This rod links an air piston to two levers through a 2.5 mm cross pin. Datum: the piston's top face, fingers closed. The pin's axis lies 18.6 mm above it. The piston has an M4 thread 7.1 mm deep. The rod runs in a 6 mm bush and a 6 mm lip seal, then enters a slot whose floor is at 9.1 mm. It travels 0.2 mm up and 4.9 mm down from here. Finger sliders pass over it at 21.8 mm.

The slot is 10 mm wide between hard plates. The levers lie on opposite sides, inner faces 5.6 mm apart, and each reaches about 2 mm past the centre. They load the pin with 141 N in all and try to turn the rod with up to 0.21 N m; it must not turn more than about 3 degrees. The pin carries a 3.4 mm collar, 0.6 mm thick. The rod goes in from the slot, and the seal mustn't be cut.

The rod is one piece with its head, turned from stainless 303, which resists damp air and machines freely. The shank is ground to 5.95 mm. It goes through the seal stud first, so its nose tapers and the M4 stud stays well below its diameter. Even the full 141 N in tension through the stud's 3 mm relief gives only 141 / 7.1 = 20 MPa.

The head is 14 mm across and 6.2 mm high. It stays 1 mm off the slot's floor at the bottom of the stroke. Flats 5.4 mm apart fit between the levers with 0.1 mm on each side.

To stop the turning I leave two ears on the head, diagonally opposite, 9.9 mm over both. They stand beyond the levers' tips and slide on the hard plates. The flats stop it the other way, against the levers. The pin's hole is reamed to 2.48 mm for a press fit, with a 3.5 mm counterbore that sinks the collar below the flat.

The model, in FreeCAD:

```python
"""Rod."""

import math
import FreeCAD as App
import Part
from FreeCAD import Vector

LEAD = 0.3  # chamfer on the head's upper and lower rims
PIVOT_Z = 39.5
BORE_TOP = 23.1
OVERRUN = 0.2  # of the stroke, past the nominal gap, so that a part of that size is still gripped
PISTON_H = 10
BUMPER_H = 1
ROD_D = 5.95
ROD_NOSE = 0.5
STUD_D = 4
STUD_L = 6
STUD_RELIEF = 3
STUD_RELIEF_W = 1.3
ROD_RELIEF = 5.6  # run-out for the grinding wheel, as wide as the stud's relief
YOKE_D, YOKE_T, YOKE_ABOVE, YOKE_BELOW = 14, 5.4, 2.6, 3.6  # the rod's head, from its cross pin; YOKE_T: across the flats between the levers
YOKE_W, EAR_X, EAR_R = 9.9, 3.8, 1.6  # across the head's two ears, which slide on the covers beyond the tips of the forks
CROSS_HOLE = 2.48
CROSS_CSK = 2.9
CROSS_SEAT = 3.5
CROSS_SEAT_H = 0.9
CROSS_OFFSET = 1
PISTON_Z = BORE_TOP - OVERRUN - BUMPER_H - PISTON_H
ROD_Z = PISTON_Z + PISTON_H
CROSS_Z = PIVOT_Z + CROSS_OFFSET
CROSS_AT = CROSS_Z - ROD_Z
YOKE_AT, ROD_L = CROSS_AT - YOKE_BELOW, CROSS_AT + YOKE_ABOVE
TAN30 = math.tan(math.radians(30))


def half_section(points):
    """A face in the YZ plane through (radius, z) points, to be revolved about Z."""
    corners = [Vector(0, radius, z) for radius, z in points]
    return Part.Face(Part.makePolygon(corners + corners[:1]))


# Its origin is the shoulder that seats on the piston. It goes in from the slot, so that only its lead-in and its ground shank
# meet the seal. The sloping forks try to turn it: its head's ears hold it on the covers in closing, and its flats
# on the levers in opening, so that the cross pin never cocks in the forks
r, stud, relief, run_out, yoke = ROD_D / 2, STUD_D / 2, STUD_RELIEF / 2, ROD_RELIEF / 2, YOKE_D / 2
shank = YOKE_AT - STUD_RELIEF_W
rod = half_section([(0, -STUD_L), (relief, -STUD_L), (stud, stud - relief - STUD_L), (stud, -STUD_RELIEF_W), (relief, -STUD_RELIEF_W),
                    (relief, 0), (r - ROD_NOSE * TAN30, 0), (r, ROD_NOSE), (r, shank), (run_out, shank), (run_out, YOKE_AT),
                    (yoke - LEAD, YOKE_AT), (yoke, YOKE_AT + LEAD), (yoke, ROD_L - LEAD), (yoke - LEAD, ROD_L), (0, ROD_L)])
rod = rod.revolve(Vector(0, 0, 0), Vector(0, 0, 1), 360)

cut_z = shank + STUD_RELIEF_W / 2
side = Part.makeBox(YOKE_D, YOKE_D, ROD_L, Vector(-yoke, YOKE_W / 2, cut_z))
flat = Part.makeBox(YOKE_D, YOKE_D, ROD_L, Vector(-EAR_X, YOKE_T / 2, cut_z))
flat = flat.makeFillet(EAR_R, [e for e in flat.Edges if e.BoundBox.ZLength > ROD_L / 2])
for angle in (0, 180):
    for tool in (flat, side):
        rod = rod.cut(tool.rotated(Vector(0, 0, 0), Vector(0, 0, 1), angle))

seat = Vector(0, YOKE_T / 2 - CROSS_SEAT_H, CROSS_AT)
down = Vector(0, -1, 0)
rod = rod.cut(Part.makeCylinder(CROSS_SEAT / 2, CROSS_SEAT_H, seat, Vector(0, 1, 0)))
rod = rod.cut(Part.makeCylinder(CROSS_HOLE / 2, YOKE_T, seat, down))
rod = rod.cut(Part.makeCone(CROSS_CSK / 2, CROSS_HOLE / 2, (CROSS_CSK - CROSS_HOLE) / 2, seat, down))

result = rod
Part.show(result)
```
